This is the palm-side cover of a robot hand; 2,000 are needed a year. Measure x from the hand's centreline (index side negative), z from the wrist face, and depth from the frame's palm face.
- The frame's half width grows from 26.5 mm at z 20 to 42.5 mm at z 52. Its top edge runs from z 106 at the index side over 112 to 105.
- Four finger drives, 13.2 mm wide and centred near x ±9.6 and ±29 at z 101, stand 3 mm proud, and their clamps 4.7 mm at x ±18.7, z 88. Their rods leave at the top edge, between dividers of the frame.
- The thumb's drive lies across the heel and stands up to 18.5 mm proud. Its body takes x -4 to 32, z 25 to 50; only its nose, z 40 to 49, goes on to x -13, and its rod from there to the thumb.
- The thumb comes out through a rubber boot whose root spans about x -41 to -17 and z 31 to 80. Its 3 mm flange is glued inside the cover.
- M2 screws come through the frame at (±19.2, 101) and (-11.2, 35.5), reaching 3.4 mm past its face. Locating holes of 2.2 mm are at (±38, 92).
- Indoor use, handled by students.

The heel needs 18.5 mm of room and the upper palm less than 5 mm, so the cover is a sculpted skin: about 22 mm deep over the thumb's drive and 6 to 7 mm over the fingers' drives. At 2,000 a year, with this shape, I injection mould it in PC-ABS with a 1.6 mm wall. Between the boot's window and the index side, at about z 50 to 62, the flank thins to about 1.2 mm at the frame and 0.5 mm at the window's edge, and the gate must be placed to fill it.

It pulls straight off the frame's plane. The flanks have 2° of draft, and the window for the boot tapers by about 0.8°. The window's edge is blunted on the steep flank, and the upper rim is rounded by 0.7 mm for the hand.

Three bosses, 5.4 mm across at the frame, have 3 mm holes for threaded M2 inserts, because the short screw reach suits brass better than plastic thread. Two 1.94 mm pegs enter the frame's 2.2 mm holes by 2 mm and locate the cover before it is screwed. Three short ribs stand under the rim.

The part in build123d (millimetres):

```python
"""Palm shell.

x and z are the brief's. y = 0 is the middle of the frame and the palm faces -y, so the brief's depth starts at y = -5.5.
The finger crank built near the end and the back shell's sizes are no part of this piece.
"""

import math
from functools import cache
from build123d import *

BORE = 2.5
LEAD_IN = 0.3
FRAME_HALF, WALL, RIM_ROUND = 5.5, 1.6, 0.7
OUTLINE = [(20, 26.5), (28, 33.8), (35, 38.5), (44, 41.7), (52, 42.5), (136, 42.5)]
PALM_ROWS = [(20, 15, 0.22, 5, 3.5), (23, 18.5, 0.2, 5, 3.5), (28, 20.7, 0.18, 4.5, 3.5), (35, 21.8, 0.16, 3.4, 3.5),
             (44, 22, 0.14, 2.4, 3.5), (50, 19.5, 0.12, 2.3, 3.5), (57, 12, 0.05, 2.5, 4), (66, 6.3, -0.1, 3.2, 5),
             (78, 6.8, -0.05, 3.4, 6), (92, 7.2, 0, 5, 6), (116, 6.2, 0, 7, 7)]
BACK_ROWS = [(20, 8.5, 0, 4, 4), (24, 11.5, 0, 4, 4), (32, 13, 0, 4.5, 4.5), (50, 13.5, 0, 5, 5), (100, 13.5, 0, 5, 5),
             (136, 11.5, 0, 5, 5)]  # depth
PALM_RIM = [(-45, 106), (-30, 109), (-18, 111.6), (-4, 112.2), (7, 110.9), (21, 108.6), (32, 106.4), (45, 104.6)]
BACK_RIM = [(-45, 124), (-30, 128.5), (-10, 131.5), (10, 128.5), (30, 121), (45, 117)]
BACK_SCOOP = [(5, 110), (7, 114.5), (11, 118), (14, 126), (15, 138)]  # y, z of the back shell's side edges
SHELL_SCREWS = [(-19.2, 101), (19.2, 101), (-11.2, 35.5)]
SHELL_PEGS, PEG_D = [(-38, 92), (38, 92)], 2
RIB_W, RIB_T = 5.8, 1  # the ribs under the palm shell's rim carry on the frame's dividers between the rods
STUD_L = 3
ROD_HEAD_L = 8
ROD_SHIM = 0.2  # the shim is picked from 0.1 to 0.3, so that the head comes tight with its tongue in line
ROD_PROUD = 0.5
ROD_END = ROD_PROUD + STUD_L  # the listed lengths run to the end of the stud
ROD_TO_PIN = ROD_SHIM + ROD_HEAD_L
FINGER_CAP_Z = 69.7
FINGER_CASE_L = FINGER_CAP_Z - ROD_END
FINGERS = ["index", "middle", "ring", "little"]
FINGER_PITCH, FINGER_FAN, KNUCKLE_Y, KNUCKLE_Z = 20.4, 2, 9, [134.5, 138, 134.5, 124.5]
OPEN, TRAVEL, TIP_OPEN = 4.5, 85, -2.5
POSE = [48.7, OPEN, OPEN, OPEN]
ROD_Y, EYE_Z, LINK_L = -11.5, -95.7, 12.8
MIDDLE_PIVOT, CRANK_PIN = Vector(0, 38.5), Vector(-8.2, 8.1)
ANCHOR, TAIL_PIN = Vector(-5.4, -1.7), Vector(4.6, -3.2)
BACK_IN = 7.9
CRANK_HALF, CRANK_IN, CRANK_SPINE, CRANK_TOP, CRANK_SCREW_Z = 4.2, 2.6, 4.7, 24, 19.5
CRANK_HUB, ANCHOR_WAY = 2.6, 3.4  # radii round the crank's two bores, and of its notch for the bracket's anchor
CRANK_SLOT, CRANK_SLOT_R = [(-5.3, 14.5), (-3.6, 19.8)], 1.25  # through both cheeks
BOOT_WINDOW = [(-35, 80.5), (-26, 77), (-20, 68), (-17.5, 57), (-17, 45), (-17.5, 34), (-26, 31), (-33.5, 33), (-38.6, 41), (-41.3, 51.5), (-40.8, 64), (-39.7, 75)]
WINDOW_LIP = [(-21.5, 35.5), (-17.9, 38.8), (-14.5, 43.4), (-11.6, 48.8), (-9.2, 54.6), (-8.5, 61), (-9, 67)]  # y, z: blunts the window's edge on the steep flank
ORIGIN = Vector(0, 0)


def turned(point, angle):
    return Vector(point).rotate(Axis.Z, angle)


def lean(way):
    """The angle by which a direction leans from upright toward the palm."""
    return math.degrees(math.atan2(-way.X, way.Y))


def meet(a, reach_a, b, reach_b):
    """Where two links from a and b meet, to the right of the line from a to b."""
    span = (b - a).length
    angle = math.acos((reach_a ** 2 + span ** 2 - reach_b ** 2) / (2 * reach_a * span))
    return a + turned((b - a) * (reach_a / span), -math.degrees(angle))


def hinged(point, angle=0, x=0):
    return Pos(x, point.X, point.Y) * Rot(angle, 0, 0)


COUPLER_L = round((turned(MIDDLE_PIVOT + turned(TAIL_PIN, TIP_OPEN), OPEN) - ANCHOR).length, 6)


class Finger:
    """The places of one finger's links."""

    def __init__(self, k):
        self.name, self.n, self.angle = FINGERS[k], k + 1, POSE[k]
        self.base = Pos((k - 1.5) * FINGER_PITCH, KNUCKLE_Y, KNUCKLE_Z[k]) * Rot(0, (k - 1.5) * FINGER_FAN, 0)
        pivot, crank = turned(MIDDLE_PIVOT, self.angle), turned(CRANK_PIN, self.angle)
        tail = meet(ANCHOR, COUPLER_L, pivot, TAIL_PIN.length)
        head = Vector(ROD_Y, crank.Y - math.sqrt(LINK_L ** 2 - (crank.X - ROD_Y) ** 2))
        self.curl = (lean(tail - pivot) - lean(TAIL_PIN) - self.angle + 180) % 360 - 180
        self.segment = self.base * hinged(ORIGIN, self.angle)
        self.tip = self.segment * hinged(MIDDLE_PIVOT, self.curl)
        self.coupler = self.base * hinged(ANCHOR, lean(tail - ANCHOR))
        self.link = self.base * hinged(head, lean(crank - head))
        self.rod = self.base * hinged(head) * Pos(0, 0, -ROD_TO_PIN)
        self.case = self.base * Pos(0, ROD_Y, EYE_Z)
        self.out = head.Y - ROD_TO_PIN - ROD_PROUD - EYE_Z - FINGER_CASE_L


HAND = [Finger(k) for k in range(len(FINGERS))]


def side(x=0):
    """A sketch plane in y and z; it extrudes toward +x."""
    return Plane.YZ.offset(x)


def front(y=0):
    """A sketch plane in x and z; it extrudes toward -y."""
    return Plane.XZ.offset(-y)


def outline(*corners):
    """A polygon, whichever way round its corners run."""
    corners = [Vector(c) for c in corners]
    area = sum(a.cross(b).Z for a, b in zip(corners, corners[1:] + corners[:1]))
    return Face(Wire.make_polygon(corners if area > 0 else corners[::-1]))


def lever(a, radius_a, b, radius_b):
    """Two round ends and the web between them."""
    a, b = Vector(a), Vector(b)
    angle = math.degrees(math.acos((radius_a - radius_b) / (b - a).length))
    left, right = (turned((b - a).normalized(), s * angle) for s in (1, -1))
    with BuildSketch() as shape:
        add(outline(a + right * radius_a, b + right * radius_b, b + left * radius_b, a + left * radius_a))
        for centre, radius in ((a, radius_a), (b, radius_b)):
            with Locations(centre):
                Circle(radius)
    return shape.sketch


def span(x, y, z):
    """A box from, to on each axis; one number stands for plus and minus."""
    x, y, z = (sorted(v) if isinstance(v, tuple) else (-v, v) for v in (x, y, z))
    return Solid.make_box(x[1] - x[0], y[1] - y[0], z[1] - z[0], Plane((x[0], y[0], z[0])))


def drilled(d, start, way, depth, point=False):
    """A hole from start along way; a blind one ends in the drill's point."""
    plane = Plane(start, z_dir=way)
    hole = Solid.make_cylinder(d / 2, depth, plane)
    return hole.fuse(Solid.make_cone(d / 2, 0, 0.3 * d, plane.offset(depth))) if point else hole


def across(point, d, x0=-10, x1=10):
    return drilled(d, (min(x0, x1), *tuple(point)[:2]), (1, 0, 0), abs(x1 - x0))


def pin_bores(*points):
    """Reamed through a tongue."""
    return [across(point, BORE) for point in points]


def lead_in(d, start, way):
    return Solid.make_cone(d / 2 + LEAD_IN, 0, d / 2 + LEAD_IN, Plane(start, z_dir=way))


def pin_lead_ins(x, *points, bore=BORE):
    """Chamfers in the face at x, by which a pin finds a tongue's bore."""
    return [lead_in(bore, (x, *tuple(point)[:2]), (-x, 0, 0)) for point in points]


def spot(place, *point):
    return (place * Pos(*point)).position


def smooth(rows, z):
    """The rows' sizes at z, on curves that never overshoot them."""
    z = min(max(z, rows[0][0]), rows[-1][0])
    k = max(i for i in range(len(rows) - 1) if rows[i][0] <= z)
    step = rows[k + 1][0] - rows[k][0]
    t, sizes = (z - rows[k][0]) / step, []
    for c in range(1, len(rows[0])):
        rates = [(b[c] - a[c]) / (b[0] - a[0]) for a, b in zip(rows, rows[1:])]
        slopes = [rates[0], *(2 * p * q / (p + q) if p * q > 0 else 0 for p, q in zip(rates, rates[1:])), rates[-1]]
        sizes.append((1 - t) ** 2 * ((1 + 2 * t) * rows[k][c] + t * step * slopes[k])
                     + t * t * ((3 - 2 * t) * rows[k + 1][c] + (t - 1) * step * slopes[k + 1]))
    return sizes


def squircle(c, s, fullness):
    """A point of a circle, pushed out toward the square round it."""
    reach = (abs(c) ** fullness + abs(s) ** fullness) ** (1 / fullness)
    return c / reach, s / reach


def arch(z, y, half, depth, skew=0, left=3.5, right=3.5, tilt=0):
    """A section that rises from the line at y by depth, with two degrees of draft on its flanks."""
    points = []
    for k in range(21):
        c, s = math.cos(k * math.pi / 20), abs(math.sin(k * math.pi / 20))
        u, v = squircle(c, s, right if c > 0 else left)
        rise = depth * v * (1 - skew * u)
        points.append(Vector(u * (half - 0.035 * abs(rise)), y + rise, z + tilt * abs(rise)))
    return Wire([Edge.make_spline(points, parameters=list(range(21))), Edge.make_line(points[-1], points[0])])


@cache
def shell_body(facing, wall=0):
    """The outer body of the palm shell (-1) or back shell (1); with a wall, the room inside it."""
    rows = PALM_ROWS if facing < 0 else BACK_ROWS
    low, high, past = rows[0][0] + wall, rows[-1][0] - wall / 2, wall / 4

    def inside(table, z):
        return min(smooth(table, z + wall * math.sin(a / 8))[0] - wall * math.cos(a / 8) for a in range(-10, 11))

    sections = []
    for k in range(33):
        z = low + (high - low) * (0.35 * k / 32 + 0.65 * (k / 32) ** 2)
        sections.append(arch(z, facing * (FRAME_HALF - past), inside(OUTLINE, z), facing * (inside(rows, z) + past),
                             *smooth(rows, z)[1:], tilt=0.03 * (1 - k / 16)))
    return Solid.make_loft(sections)


def above(rim):
    """All that lies above a rim, seen from the palm."""
    with BuildSketch() as sky:
        with BuildLine():
            Spline(*rim)
            Polyline(rim[-1], (rim[-1][0], 145), (rim[0][0], 145), rim[0])
        make_face()
    return sky.sketch


def over_rim(facing):
    """All that lies above a shell's rim, which falls outward for draft."""
    rim = (front(-facing) * above(PALM_RIM if facing < 0 else BACK_RIM)).face()
    return Solid.extrude(rim.moved(Pos(0, 0, 0.3)), (0, 35 * facing, -2))


@cache
def shell_blank(facing):
    """A shell's outer body, trimmed to its rim and rounded there."""
    body = shell_body(facing).cut(over_rim(facing)).solid()
    rim = max(body.edges(), key=lambda edge: edge.center().Z * (abs(edge.center().Y) > FRAME_HALF + WALL))
    return body.fillet(RIM_ROUND, [rim])


def cut_corners(points, closed=False):
    """One round of smoothing: each leg keeps its middle half."""
    legs = zip(points, points[1:] + points[:1] * closed)
    middle = [a + (b - a) * t for a, b in legs for t in (0.25, 0.75)]
    return middle if closed else [points[0], *middle[1:-1], points[-1]]


def halves(points):
    """A smooth closed curve, in two halves."""
    half, ring = len(points) // 2, points * 2
    return [Edge.make_spline(ring[k:k + half + 1], [(ring[end + 1] - ring[end - 1]) / 2 for end in (k, k + half)], parameters=list(range(half + 1)), scale=False)
            for k in (0, half)]


def loop(points):
    return Wire(halves(points))


def window_points():
    return cut_corners([Vector(x, 0, z) for x, z in BOOT_WINDOW], closed=True)


def window_lip():
    """What is taken off the boot window's outer edge. Its ends lean, for the mould shuts off on them."""
    with BuildPart() as lip:
        with BuildSketch(side(-50)):
            with BuildLine():
                Spline(*WINDOW_LIP)
                Polyline(WINDOW_LIP[-1], (-30, WINDOW_LIP[-1][1] + 3), (-30, WINDOW_LIP[0][1] - 2), WINDOW_LIP[0])
            make_face()
        extrude(amount=22)
        split(bisect_by=Plane((-30, -30, 0), z_dir=(-4, -1, 0)))
    return lip.part


def cone(x, z, y0, radius0, y1, radius1):
    return Solid.make_cone(radius0, radius1, abs(y1 - y0), Plane((x, y0, z), z_dir=(0, y1 - y0, 0)))


def shell_y(facing, x, z):
    """Where a shell's outer face lies over x, z."""
    depth, skew, left, right = smooth(PALM_ROWS if facing < 0 else BACK_ROWS, z)
    n, rise = right if x > 0 else left, 0
    for _ in range(4):
        u = x / (smooth(OUTLINE, z)[0] - 0.035 * rise)
        rise = depth * (1 - skew * u) * (1 - abs(u) ** n) ** (1 / n)
    return facing * (FRAME_HALF + rise)


def rim_ribs():
    band = Solid.extrude((front(-FRAME_HALF) * above(PALM_RIM)).face().moved(Pos(0, 0, -RIB_T)), (0, -10, -0.7)).cut(over_rim(-1))
    rods = [spot(f.base, 0, 0, PALM_RIM[4][1] - height).X for f, height in zip(HAND, KNUCKLE_Z)]
    ribs = []
    for x in ((a + b) / 2 for a, b in zip(rods, rods[1:])):
        z = smooth(PALM_RIM, x)[0]
        ends = ((-FRAME_HALF, RIB_W), (shell_y(-1, x, z) + 0.6 * WALL, RIB_W + 0.2))
        ribs.append((Solid.make_loft([Wire.make_rect(width, 10, Plane((x, y, z), (1, 0, 0), (0, 1, 0))) for y, width in ends], ruled=True) & band).solid())
    return ribs


def shell_features(facing):
    """A shell's window or scoop, its bosses, ribs and pegs, and the holes in the bosses."""
    root = {at: shell_y(facing, *at) - facing * WALL * 0.6 for at in SHELL_SCREWS + SHELL_PEGS}
    bosses = [cone(*at, facing * (FRAME_HALF - 2), PEG_D / 2 - 0.03, root[at], PEG_D / 2 + 0.1) for at in SHELL_PEGS]
    if facing < 0:
        centre = sum(window_points(), Vector()) / len(window_points())
        rings = [[p + (p - centre).normalized() * grow + Vector(0, y, 0) for p in window_points()] for y, grow in ((-5, 0.17), (-34, -0.25))]
        opening = Solid.make_loft([loop(ring) for ring in rings], ruled=True)
        bosses += [cone(*at, -FRAME_HALF, 2.7, root[at], 2.95) for at in SHELL_SCREWS] + rim_ribs()
        holes = [cone(*at, -FRAME_HALF, 1.5, root[at] + 0.8, 1.5 + 0.01 * (root[at] + FRAME_HALF)) for at in SHELL_SCREWS]
    else:
        with BuildSketch(side(-50)) as scoop:
            with BuildLine():
                Spline(*BACK_SCOOP)
                Polyline(BACK_SCOOP[-1], (0, BACK_SCOOP[-1][1]), (0, BACK_SCOOP[0][1]), BACK_SCOOP[0])
            make_face()
        opening = Solid.extrude(scoop.sketch.face(), (100, 0, 0))
        bosses += [cone(*at, FRAME_HALF, 3.5, root[at], 3.75) for at in SHELL_SCREWS]
        holes = [cone(*at, FRAME_HALF + WALL, 2.2, 21, 2.45).fuse(cone(*at, FRAME_HALF, 1.15, 8, 1.2)) for at in SHELL_SCREWS]
    return opening, bosses, holes


def moulded_shell(facing):
    opening, bosses, holes = shell_features(facing)
    with BuildPart() as shell:
        add(shell_blank(facing))
        add(shell_body(facing, WALL), mode=Mode.SUBTRACT)
        add(opening, mode=Mode.SUBTRACT)
        add(bosses)
        add(holes, mode=Mode.SUBTRACT)
    return shell.part


def make_finger_crank():
    with BuildPart() as crank:
        with BuildSketch(side()):
            fist = turned(ANCHOR, -OPEN - TRAVEL)
            add(outline((2.4, -0.95), (BACK_IN, 13), (BACK_IN, CRANK_TOP), (-3.5, CRANK_TOP), CRANK_PIN, fist, ORIGIN))
            add(lever(CRANK_PIN, CRANK_HUB, (-3.5, CRANK_TOP - 2), 2))
            Circle(CRANK_HUB)
            with Locations(fist):
                Circle(ANCHOR_WAY, mode=Mode.SUBTRACT)
            add(lever(CRANK_SLOT[0], CRANK_SLOT_R, CRANK_SLOT[1], CRANK_SLOT_R), mode=Mode.SUBTRACT)
        extrude(amount=CRANK_HALF, both=True)
        add(span(CRANK_IN, (-15, CRANK_SPINE), 30), mode=Mode.SUBTRACT)
        add(pin_bores(ORIGIN, CRANK_PIN) + pin_lead_ins(CRANK_HALF, ORIGIN), mode=Mode.SUBTRACT)
        add(drilled(2, (0, BACK_IN, CRANK_SCREW_Z), (0, -1, 0), 4), mode=Mode.SUBTRACT)
    return crank.part


crank = make_finger_crank()

with BuildPart() as shell:
    add(moulded_shell(-1))
    add(window_lip(), mode=Mode.SUBTRACT)

result = shell.part
```
